The shallow case of a desk spans 1,080 mm between its legs, and its 18 mm top would sag about 11 mm under 50 kg if left alone. This panel closes the rear of the case and must hold the sag at the front edge to 4 mm. Datum: centre of its inner face, x along the width, y up.

- Side panels stand at x = ±582; top and bottom lie at y = ±61.
- Bolts for 15 mm cam locks come down from the top at x = ±160 and ±480, heads 34 below it. Dowels of 8 mm stand 19 out of both panels at x = ±192 and ±512. Screws of 4 x 45 come up through the 18 mm bottom at x = ±128 and ±448. All lie 9 behind the inner face.
- A divider meets it at x = 0, with pilots for 4 x 45 screws at y = ±16.
- It goes in after the other uprights and is reached from behind.
- Black; 3,000 a year.

I treat this panel as a beam rather than a cover. Standing 122 high in 18 mm MDF, it has I = 18 x 122³/12 = 2.7 million mm⁴. With E at 3,000 MPa, 500 N spread over 1,080 bends it 1.0 mm. A 6 mm panel would bend 3 mm and leave no room for edge fittings. What the front edge adds must be tested.

It is routed from sheet, primed and lacquered black. At 1,163 long it has 0.5 mm of play at each end for the coats.

The four cam pockets, 13.5 deep, open on the outer face, where a screwdriver reaches them once the panel is in. The two divider screws are countersunk there too. Eight dowel holes, 21 deep, make top and bottom bend together with the panel. Four 2.8 mm pilots in the lower edge take the bottom's screws.

The model, in CadQuery:

```python
"""Back. The beam of the case: it carries the divider, and makes top and bottom bend as one. Its cams face outward."""

import cadquery as cq

WIDTH = 1200
BOARD = 18
OPENING = 122
BACK_PLAY = 0.5
INNER_X = WIDTH / 2 - BOARD
BACK_L = 2 * (INNER_X - BACK_PLAY)
CAM_D, CAM_DEPTH, CAM_BORE = 15, 13.5, 8
CAM_EDGE = 34
DOWEL_D = 8
DOWEL_HOLE = 21
CAM_XS, DOWEL_XS, SCREW_XS = (-480, -160, 160, 480), (-512, -192, 192, 512), (-448, -128, 128, 448)  # along the back
BACK_SCREW_LEVELS = (-16, 16)
PILOT = {3: 2, 3.5: 2.5, 4: 2.8}  # drills for wood screws
CASE_SCREW_D, CASE_SCREW_L = 4, 45
BOTH = (-1, 1)


def edge_bore(xs, d, depth, side):
    """Bores into the upper (side=1) or lower (side=-1) edge, halfway through the board."""
    return (
        cq.Workplane("XZ", origin=(0, side * OPENING / 2, -BOARD / 2))
        .pushPoints([(x, 0) for x in xs])
        .circle(d / 2)
        .extrude(side * depth)
    )


def edge_joints(panel, cams, dowels, screws, cam_face=0):
    """An upright panel is dowelled along both edges, cam-locked to the top and screwed to the bottom."""
    cam_holes = (
        cq.Workplane("XY", origin=(0, 0, cam_face))
        .pushPoints([(x, OPENING / 2 - CAM_EDGE) for x in cams])
        .circle(CAM_D / 2)
        .extrude(CAM_DEPTH if cam_face < 0 else -CAM_DEPTH)
    )
    panel = panel.cut(cam_holes).cut(edge_bore(cams, CAM_BORE, CAM_EDGE, 1))
    for s in BOTH:
        panel = panel.cut(edge_bore(dowels, DOWEL_D, DOWEL_HOLE, s))
    return panel.cut(edge_bore(screws, PILOT[CASE_SCREW_D], CASE_SCREW_L - BOARD + 1, -1))


back = cq.Workplane("XY", origin=(0, 0, -BOARD)).box(BACK_L, OPENING, BOARD, centered=(True, True, False))
back = edge_joints(back, CAM_XS, DOWEL_XS, SCREW_XS, cam_face=-BOARD)
back = (
    back.faces("<Z")
    .workplane(origin=(0, 0, -BOARD))
    .pushPoints([(0, y) for y in BACK_SCREW_LEVELS])
    .cskHole(CASE_SCREW_D + 0.5, 2 * CASE_SCREW_D, 90)
)

result = back
```
